All plugs at the foot of a robot meet at this panel, which closes a window of 82 by 54 mm in the rear of its cast base. Sizes are from the window's middle, seen from behind. The seat round it is flat, 108 mm wide and 72 mm high, with M4 threads at ±46 and ±29 mm. The panel carries two round M20 sockets with nuts 23 mm across flats, two M12 air fittings with 14 mm hexagons, a 15-pole D-sub socket (cut-out 20.5 by 11.5 mm, screws 25 mm apart) and an M4 earth screw. Behind it, a bracket takes two M3 screws at 30.5 mm to the left, 18 mm below and 2 mm above the middle. Plugging in pushes with up to 100 N. It works indoors, 400 a year.

Everything has to fit inside the window, because nuts and leads sit behind the sheet. I put the two M20 sockets in the lower row, 28 mm apart; their nuts are 26.6 mm across corners and just pass each other. The D-sub and the air fittings share the upper row, with the fittings 17.5 mm apart.

The plate is 104 by 70 mm, which leaves 6 mm from each fixing hole's centre to the edge. It is 2 mm DC01 steel, laser-cut flat. As a plain plate over the window it would bend about 0.03 mm under 100 N, so the openings can take their share. The D-sub's opening has a notch at each end for its screws. The earth hole is tapped M4; 2 mm gives nearly three threads, and a nut behind takes the real load. Zinc plating keeps the earth contact bare metal.

The model, in CadQuery:

```python
"""Connector panel."""

import cadquery as cq

CLEAR = {3: 3.4, 4: 4.5, 5: 5.5, 6: 6.6, 8: 9}
SHEET = 2  # the panel's thickness


def corners_of(a, b, x=0, y=0):
    """Four places, a and b from a middle."""
    return [(x + a, y + b), (x - a, y + b), (x - a, y - b), (x + a, y - b)]


PANEL_W, PANEL_H, PANEL_SCREWS = 104, 70, corners_of(46, 29)
SOCKETS, BASE_AIR, BASE_DSUB, EARTH = [(26, -13), (-2, -13)], [(15, 15), (32.5, 15)], (-10, 15), (-21, -2)  # on the connector panel
SOCKET_THREAD = 20
AIR_THREAD = 12
DSUB_CUT = (20.5, 11.5)
DSUB_PITCH = 25
SHELF_AT = (-39, -4)
SHELF_SCREWS = [(8.5, -14), (8.5, 6)]


def dsub_opening(at):
    """For a D-sub's body, with a notch for each screw lock."""
    body = cq.Workplane("XY").center(*at).rect(*DSUB_CUT).extrude(SHEET).edges("|Z").fillet(2)
    notches = cq.Workplane("XY").center(*at).slot2D(DSUB_PITCH + 3.2, 3.2).extrude(SHEET)
    return body.union(notches)


SHELF_HOLES = [(SHELF_AT[0] + x, SHELF_AT[1] + y) for x, y in SHELF_SCREWS]

panel = (
    cq.Workplane("XY")
    .rect(PANEL_W, PANEL_H)
    .extrude(SHEET)
    .edges("|Z")
    .fillet(5)
    .faces(">Z")
    .workplane(origin=(0, 0, 0))
    .pushPoints(PANEL_SCREWS)
    .hole(CLEAR[4])
    .pushPoints(SOCKETS)
    .hole(SOCKET_THREAD + 0.4)
    .pushPoints(BASE_AIR)
    .hole(AIR_THREAD + 0.4)
    .pushPoints(SHELF_HOLES)
    .hole(CLEAR[3])
    .pushPoints([EARTH])
    .hole(4)
    .cut(dsub_opening(BASE_DSUB))
)

result = panel
```
